A spray nozzle for detergent is closed at the back by this part, which also brings in the liquid; two per robot make 120,000 a year. The ABS holder in front has a round pocket, 14.3 mm across and 4.77 mm deep from its rim, and the rim is 18.5 mm across outside, but bevelled on one side to 8.4 mm from the axis. Two opposite notches through the rim, 2.6 mm wide, let the disc's leads out. In the pocket lie a 0.6 mm atomiser disc and, on either side of it, a silicone ring of 6.5 x 14 mm, 1.5 mm thick when free, which must stay squeezed and tight for life. A silicone tube with a 4 mm bore feeds it, and a 2 mm wick runs through to the disc.

Tight for life, with no screws in so small a place, suggests a weld, so the cap is moulded in the holder's own material, ABS.

A plug 14.16 mm across enters the pocket and ends 1.93 mm below the flange. Once the flange is down on the rim, 2.84 mm remain for disc and rings. The rings shrink from 1.5 to about 1.1 mm each, a squeeze of a quarter. A ridge 0.3 mm high runs round under the flange and melts in the ultrasonic weld. Over the two notches it has nothing to weld to, so the weld only keeps the rings squeezed, and the rings do the sealing. The flange is 17.8 mm across and stays inside the holder's outline, except at the bevel, which it overhangs by 0.5 mm into free room; the ridge's tip, 16.3 mm across, still lands on the rim there.

The spigot tapers from 4.9 to 4.6 mm over 5.5 mm, so the 4 mm tube stretches over it and grips without a clip. Its 2.9 mm bore passes the wick with room for liquid beside it, and opens to nearly 8 mm behind the disc.

The part in FreeCAD (millimetres):

```python
"""Nozzle cap, drawn standing on its ridge before the weld.

z points from the atomiser disc to the tube; the disc's front face is z = 0 and the holder's rim z = 3.5.
"""

import FreeCAD as App
import Part
from FreeCAD import Vector

HOLDER_R = 9.4
HOLDER_BACK = 3.5
FUNNEL_D = (16, 8)
PIEZO_T = 0.6
SEAL_D = (6.5, 14)
SEAL_T = 1.27
NOZZLE_CAP_T, SPIGOT_D, SPIGOT_BORE, SPIGOT_L = 1.3, 4.7, 2.9, 5.5
NOZZLE_CAP_Z = HOLDER_BACK + 0.3  # on its energy director


def spin(points):
    """Revolves (radius, z) points about z."""
    corners = [Vector(r, 0, z) for r, z in points]
    face = Part.Face(Part.makePolygon(corners + corners[:1]))
    return face.revolve(Vector(0, 0, 0), Vector(0, 0, 1), 360)


low, top, plug = PIEZO_T + SEAL_T, NOZZLE_CAP_Z + NOZZLE_CAP_T, SEAL_D[1] / 2 + 0.08
ridge = [(HOLDER_R - 1.6, NOZZLE_CAP_Z), (HOLDER_R - 1.35, HOLDER_BACK), (HOLDER_R - 1.25, HOLDER_BACK), (HOLDER_R - 1, NOZZLE_CAP_Z)]
cap = spin([(FUNNEL_D[1] / 2, low), (plug - 0.3, low), (plug, low + 0.3), (plug, NOZZLE_CAP_Z), *ridge, (HOLDER_R - 0.5, NOZZLE_CAP_Z), (HOLDER_R - 0.5, top), (SPIGOT_D / 2 + 0.1, top),
            (SPIGOT_D / 2 - 0.05, top + SPIGOT_L), (SPIGOT_BORE / 2, top + SPIGOT_L), (SPIGOT_BORE / 2, HOLDER_BACK), (FUNNEL_D[1] / 2 - 0.1, HOLDER_BACK)])

result = cap
Part.show(result)
```
